Stiffen the corner where a gripper's hanging post meets its horizontal arm. There are two such corners per gripper, so 600 pieces a year. Datum is the inside corner: the post's front face and the arm's underside.

The post is 40 mm square tube and the arm a 45 × 20 flat, both mild steel. Two carriages hold the arm, centred 380 and 480 mm ahead of the post. The heads of their screws, 8.5 mm across, lie under the arm in two rows, 16 mm either side of its centre line.

Each stop bends the corner by about 90 N m, forward and back in turn, 1.6 million times a year each way. The existing weld in the corner must stay untouched. A fixed plate stands 12 mm ahead of the post, with its top edge 85 mm below the arm. The fork draws back 400 mm over it.

Alone, the 45 × 20 arm has 3,000 mm³, and 90 N m gives 30 MPa either way, right at a weld. A rib 10 thick and 30 deep under it lowers this to about 8 MPa at the arm's top and 16 MPa at the rib's lower edge.

The full depth runs from the post to the first carriage. From there it tapers to 6 mm and ends 15 mm past the second carriage's centre, so the stiffness fades out gradually. At 10 mm thick, the rib leaves 6.75 mm to the screw heads for its own welds.

A leg runs 80 mm down the post and ends 5 mm above the fixed plate's top edge. It is 6 mm wide at its foot. A radius of 30 joins leg and rib, and an 8 mm snipe spans the existing weld. Laser-cut S235 gives this outline without a tool and welds to both neighbours.

The model, in OpenSCAD:

```openscad
// Fork rib. Stands in the corner between a post and its arm, clear of their weld, and is welded to both.

$fn = 360;

FORK_CARRIAGES = [400, 500];
FORK_TUBE = 40;

// under each fork arm, from its post to its last carriage
t = 10;
depth = 30;
leg = 80;
nose = 6;
snipe = 8;
knee_r = 30;
taper_r = 100;
overrun = 15;

first = FORK_CARRIAGES[0] - FORK_TUBE / 2;
last = FORK_CARRIAGES[1] - FORK_TUBE / 2;
end = last + overrun;

function unit(v) = v / norm(v);

// Points of an arc of radius r that rounds the corner p, between the directions a and b of its sides.
function arc(p, a, b, r) =
    let (
        half = acos(a * b) / 2,
        centre = p + unit(a + b) * r / sin(half),
        from = p + a * r / tan(half) - centre,
        to = p + b * r / tan(half) - centre,
        sweep = 180 - 2 * half,
        steps = ceil($fn * sweep / 360)
    )
    [for (i = [0:steps])
        centre + (from * sin(sweep * (1 - i / steps)) + to * sin(sweep * i / steps)) / sin(sweep)];

// A polygon of corners [u, v, radius].
module rounded(corners) {
    n = len(corners);
    points = [for (c = corners) [c[0], c[1]]];
    polygon([
        for (k = [0:n - 1])
            let (
                p = points[k],
                a = unit(points[(k + n - 1) % n] - p),
                b = unit(points[(k + 1) % n] - p),
                r = corners[k][2]
            )
            each (r > 0 ? arc(p, a, b, r) : [p])
    ]);
}

linear_extrude(t, center = true)
    rounded([
        [snipe, 0, 0], [0, -snipe, 0], [0, -leg, 0], [nose, -leg, 0], [nose, -depth, knee_r],
        [first, -depth, taper_r], [end, -nose, 0], [end, 0, 0]
    ]);
```
